- Ties the powered wrist rotation unit of an arm prosthesis into its plastic socket.
- All depths run back from the socket's end face, along the forearm.
- Socket bore: 46.4 mm; the ring is glued into it. Four M4 screws point at the axis from it, one on each side at 5.5 and at 20.5 mm, about 26° above the horizontal. Their tips reach a radius of 18.5 mm.
- Crossed roller bearing, 36 mm outside and 8 wide, from 1 to 9 mm. Its outer ring is 30.9 mm inside and must be clamped.
- Reducer: pilot 35.96 mm from 9 mm back to its flange at 25.5 mm. Four M2 screws at 20 mm radius, at 45° to the horizontal, reach 4.5 mm past the flange.
- Loads: 3 Nm of torque and 3.6 Nm of tilt from 2 kg in the hand.
- Sweat may reach it. 300 a year.

Bearing and reducer must share one axis, so the ring is turned and both are seated in a single 36 mm bore, cut in one chucking. 7075-T6 keeps it light and holds small threads; it is anodised, with the fits masked.

At the front a shoulder 1 mm thick closes in to 32 mm. It touches only the bearing's outer ring.

From shoulder to rear face the ring is 24.3 mm deep, while bearing and pilot together measure 24.5 mm. The flange therefore stands 0.2 mm clear, and its screws clamp the bearing, not the ring.

The outside is 46 mm, which gives a 5 mm wall. The M4 threads run right through it. At 23 mm radius, 3 Nm is 130 N, or 33 N for each screw. The tilt loads them more: between the two rows, 15 mm apart, 3.6 Nm is 240 N, or 120 N for each screw. Both together, 153 N without any help from the glue, are only 17 MPa on the 8.8 mm² of an M4 thread. The M2 threads are 5.5 mm deep and leave 1 mm of metal toward the bore.

The part in build123d (millimetres):

```python
"""Lamination ring.

It is drawn from the wrist's flexion axis: z along the forearm toward the hand, x toward the thumb side, y out of the back.
The socket's end face lies at z = -49.5. The socket's own rows and screws have x along the forearm and z out of the back.
"""

import math
from functools import cache
from build123d import *

def sin(degrees):
    return math.sin(math.radians(degrees))


def cos(degrees):
    return math.cos(math.radians(degrees))


def polar(r, degrees, about=(0, 0)):
    return (about[0] + r * cos(degrees), about[1] + r * sin(degrees))


PITCH = {2: 0.4, 2.5: 0.45, 3: 0.5, 4: 0.7}
THREAD_DEPTH = {2: 5.5, 4: 7.1}
SOCKET_END = -49.5
FULLNESS = 2.3
SOCKET_ROWS = [(-290, 38, -24, 36), (-270, 38, -27, 40), (-250, 38, -29, 42), (-230, 38, -33, 43.5), (-210, 38, -36.5, 45), (-190, 37.5, -42, 45.5), (-170, 37, -45, 45),
               (-150, 36.5, -45, 43.5), (-130, 36, -44.5, 42), (-110, 35, -44, 40), (-90, 33.5, -39, 35.5), (-70, 31, -32, 31), (-48, 27, -25.5, 24.5)]
RING_SCREWS = [(-70, 14), (-55, 13)]
RING_OD = 46
RING_REAR = -75
RING_BORE = 36
OUTPUT_BEARING, OUTPUT_BEARING_Z = (20, 36, 8), -58.5  # crossed rollers, which take the tilt of the hand
BEARING_FRONT = OUTPUT_BEARING_Z + OUTPUT_BEARING[2]
RING_FACE = RING_REAR + 0.2  # clear of the reducer's flange, so that its screws clamp the bearing's outer ring
RING_OUTSIDE = [(RING_OD - 1, RING_FACE), (RING_OD, RING_FACE + 0.5), (RING_OD, SOCKET_END - 0.5), (RING_OD - 1, SOCKET_END)]
RING_INSIDE = [(RING_BORE + 0.6, RING_FACE), (RING_BORE, RING_FACE + 0.3), (RING_BORE, BEARING_FRONT), (32, BEARING_FRONT), (32, SOCKET_END)]
RING_BOLTS = [polar(20, 45 + 90 * k) for k in range(4)]


@cache
def oval_loft(rows, grow=0.0):
    """A smooth body along x through full ovals (x, half width, underside, top, share of the growth along x), grown all round."""
    full = lambda v: math.copysign(abs(round(v, 9)) ** (2 / FULLNESS), v)
    steps = [k + (0, 0.1, 0, -0.1)[k % 4] for k in range(17)]
    return Solid.make_loft([Wire([Edge.make_spline([Vector(x + grow * sum(lean), (half + grow) * full(sin(22.5 * k)), (low + high) / 2 - ((high - low) / 2 + grow) * full(cos(22.5 * k)))
                                                    for k in range(16)], periodic=True, parameters=steps)]) for x, half, low, high, *lean in rows])


def socket_form(grow=0.0):
    return oval_loft(tuple(SOCKET_ROWS), grow)


def spot(form, start, way):
    """The plane that touches a form where a line first meets it; z points out."""
    point, normal = min(form.find_intersection_points(Axis(start, way)), key=lambda hit: (hit[0] - Vector(start)).length)
    return Plane(point, x_dir=Vector(1, 0, 0) - normal * normal.X, z_dir=normal)


@cache
def on_socket(x, z, side=-1):
    return spot(socket_form(), (x, 80 * side, z), (0, -side, 0))


def both_sides(places):
    return [on_socket(x, z, side) for side in (-1, 1) for x, z in places]


@cache
def ring_screws(row):
    """These screws point at the forearm's axis."""
    return [Plane(q.origin, x_dir=(1, 0, 0), z_dir=(0, q.origin.Y, q.origin.Z)) for q in both_sides([RING_SCREWS[row]])]


def rod(d, z0, z1, at=Location(), mode=Mode.ADD):
    """A round boss along the z of a place."""
    add(Location(at) * Solid.make_cylinder(d / 2, abs(z1 - z0), Plane.XY.offset(min(z0, z1))), mode=mode)


def bore(d, z0, z1, at=Location()):
    rod(d, z0, z1, at, Mode.SUBTRACT)


def blind_thread(size, at):
    bore(size, 0, THREAD_DEPTH[size], at)
    bore(size - PITCH[size], 0, THREAD_DEPTH[size] + 2 * PITCH[size], at)


def along(point, way):
    """A place whose z points that way."""
    return Location(Plane(point, z_dir=way))


def outline(points, radii=0):
    """A polygon with rounded corners."""
    turn = sum(a[0] * b[1] - a[1] * b[0] for a, b in zip(points, points[1:] + points[:1]))
    with BuildSketch() as s:
        Polygon(*(points if turn > 0 else points[::-1]), align=None)
        for point, r in zip(points, radii if isinstance(radii, tuple) else [radii] * len(points)):
            if r:
                fillet(s.vertices().sort_by_distance((*point, 0))[0], r)
    return s.sketch


def turned(profile, mode=Mode.ADD):
    """A profile of (diameter, z), revolved about z."""
    revolve(Plane.XZ * outline([(d / 2, z) for d, z in profile]), Axis.Z, mode=mode)


def ring_tap_places():
    """Mouths of the ring's radial threads, turned from the socket's axes to the ring's."""
    return [along(Vector(q.Y, q.Z).normalized() * RING_OD / 2 + Vector(0, 0, q.X), (q.Y, q.Z, 0)) for q in (plane.origin for plane in ring_screws(0) + ring_screws(1))]


with BuildPart() as p:
    turned(RING_OUTSIDE + RING_INSIDE[::-1])
    for place in ring_tap_places():
        bore(4, -8, 1, place)
    for at in RING_BOLTS:
        blind_thread(2, Pos(*at, RING_FACE))

result = p.part
```
